A servo motor's plain shaft has to drive the sun gear of its gearhead, and the two must come apart for service. Design the hub between them. The sun's front face is 0, with lengths toward the motor.

- Sun: 10.35 mm long, 8 mm bore, 13.2 mm collar at its rear.
- Ball bearing: 12 x 21 x 5 mm, from 10.35 to 15.35 mm. Behind it a snap ring leaves 18 mm free.
- Motor shaft: 8 h6, round, starting at 13.35 mm. The motor's body begins at 23.85 mm.
- From 17.35 mm the room is 30 mm across.
- A tool hole of 6 mm crosses the room at 20.45 mm, 6.7 mm beside the axis.
- In front of the sun, a washer with a 3.1 mm bore needs centring. Beyond it a gear with a 3.2 mm bore turns at another speed.
- Torque 0.955 N m peak, 4,000 rpm, both directions.
- 5,000 a year.

A key would add play at every reversal, so I grip the round shaft by friction. One M3 screw closes a slit clamp, 20 mm across and 6.2 mm long, in line with the tool hole. At about 2 kN and a friction of 0.12 it holds 0.12 x 2,000 x 0.008 = 1.9 N m, twice the peak.

A 0.8 mm cross slit frees half the clamp from the neck, so the screw bends the clamp and not the bearing seat. The half neck left there sees about 18 MPa at peak torque.

The front is solid and 8.02 mm thick, for a press fit in the sun. The bearing seat is 12.01 mm, and the 14 mm neck stops the bearing from behind. The 8 mm bore is 11 mm deep and leaves 2 mm of wall under the bearing. A 3 mm pin on the front end centres the washer.

All diameters are turned about one axis in 42CrMo4, then the seats are ground.

The model, in CadQuery:

```python
"""Clamp hub."""

import cadquery as cq

PRESS = 0.02
SEAT = 0.01
EDGE = 0.3
CLEAR = {2: 2.4, 2.2: 2.6, 2.5: 2.9, 3: 3.4, 4: 4.3}
OUT_FACE = 9
PIN_D = 3
END_PLAY = 0.1
WASHER = (3.1, 7.5, 0.3)
OUT_CARRIER_T = 4
IN_CARRIER_T = 3.2
CARRIER_GAP = 0.6
FLOAT = 0.25  # of the input carrier, each way, between its two washers
CHEEK = (20.4, 36, 1.5)
CENTRE_PIN_L = 3
BESIDE_PLANET = WASHER[2] + END_PLAY
OUT_PLANET_X = OUT_CARRIER_T + BESIDE_PLANET
OUT_CHEEK_X = OUT_PLANET_X + OUT_FACE + BESIDE_PLANET
IN_CARRIER_X = OUT_CHEEK_X + CHEEK[2] + CARRIER_GAP
IN_SUN_X = IN_CARRIER_X + IN_CARRIER_T + FLOAT + WASHER[2]
IN_BEARING = (12, 21, 5)
IN_BEARING_X = 30
SUN_BORE = 8
HUB_NECK_D = 14
HUB_BORE_L = 11
CLAMP_D, CLAMP_X, CLAMP_L = 20, 37, 6.2
CLAMP_SCREW = 3
CLAMP_OFFSET = 6.7
CLAMP_SEAT = 4.5
CLAMP_SEAT_D = 8
SLIT_W, SLIT_SAW_D, SLIT_SAW_OFFSET = 0.8, 20, 6.2
MOTOR_SHAFT_D = 8


def corners(outline):
    """A turned outline as (radius, z), with its chamfers drawn out. It is closed, so the first and the last point can take one too."""
    plain, points = [cq.Vector(p[0] / 2, p[1]) for p in outline], []
    for k, (p, here) in enumerate(zip(outline, plain)):
        points += [here + (other - here).normalized() * p[2] for other in (plain[k - 1], plain[(k + 1) % len(plain)])] if len(p) > 2 else [here]
    return [(p.x, p.y) for p in points]


IN_SUN_L = IN_BEARING_X - IN_SUN_X
HUB_SEAT_Z, HUB_NECK_Z, CLAMP_Z = IN_SUN_L, IN_SUN_L + IN_BEARING[2], CLAMP_X - IN_SUN_X
HUB_L = CLAMP_Z + CLAMP_L
HUB_OUTSIDE = [(PIN_D, -CENTRE_PIN_L, EDGE), (PIN_D, 0), (SUN_BORE + PRESS, 0, EDGE), (SUN_BORE + PRESS, HUB_SEAT_Z + END_PLAY),
               (IN_BEARING[0] + SEAT, HUB_SEAT_Z + END_PLAY, EDGE), (IN_BEARING[0] + SEAT, HUB_NECK_Z), (HUB_NECK_D, HUB_NECK_Z), (HUB_NECK_D, CLAMP_Z),
               (CLAMP_D, CLAMP_Z), (CLAMP_D, HUB_L)]
SLIT_SAW_Z = CLAMP_Z - SLIT_W + SLIT_SAW_D / 2

bore = [(MOTOR_SHAFT_D, HUB_L, EDGE), (MOTOR_SHAFT_D, HUB_L - HUB_BORE_L), (0, HUB_L - HUB_BORE_L)]
hub = (
    cq.Workplane("XZ")
    .polyline(corners([(0, -CENTRE_PIN_L), *HUB_OUTSIDE, *bore]))
    .close()
    .revolve(360, (0, 0), (0, 1))
)

# frees half of the clamp from the neck
slit = cq.Workplane("XY", origin=(0, -CLAMP_D, CLAMP_Z - SLIT_W)).box(CLAMP_D, CLAMP_D, SLIT_W, centered=(True, False, False))
saw = cq.Workplane("YZ", origin=(0, -SLIT_SAW_OFFSET, SLIT_SAW_Z)).circle(SLIT_SAW_D / 2).extrude(SLIT_W / 2, both=True)
hub = hub.cut(slit).cut(saw)

screw_axis = (0, -CLAMP_OFFSET, CLAMP_Z + CLAMP_L / 2)
thread = cq.Workplane("YZ", origin=screw_axis).circle(CLAMP_SCREW / 2).extrude(CLAMP_D, both=True)
clearance = cq.Workplane("YZ", origin=screw_axis).circle(CLEAR[CLAMP_SCREW] / 2).extrude(CLAMP_D)
# seat of the screw's head
seat = cq.Workplane("YZ", origin=screw_axis).workplane(offset=CLAMP_SEAT).circle(CLAMP_SEAT_D / 2).extrude(CLAMP_D)
hub = hub.cut(thread).cut(clearance).cut(seat)

result = hub
```
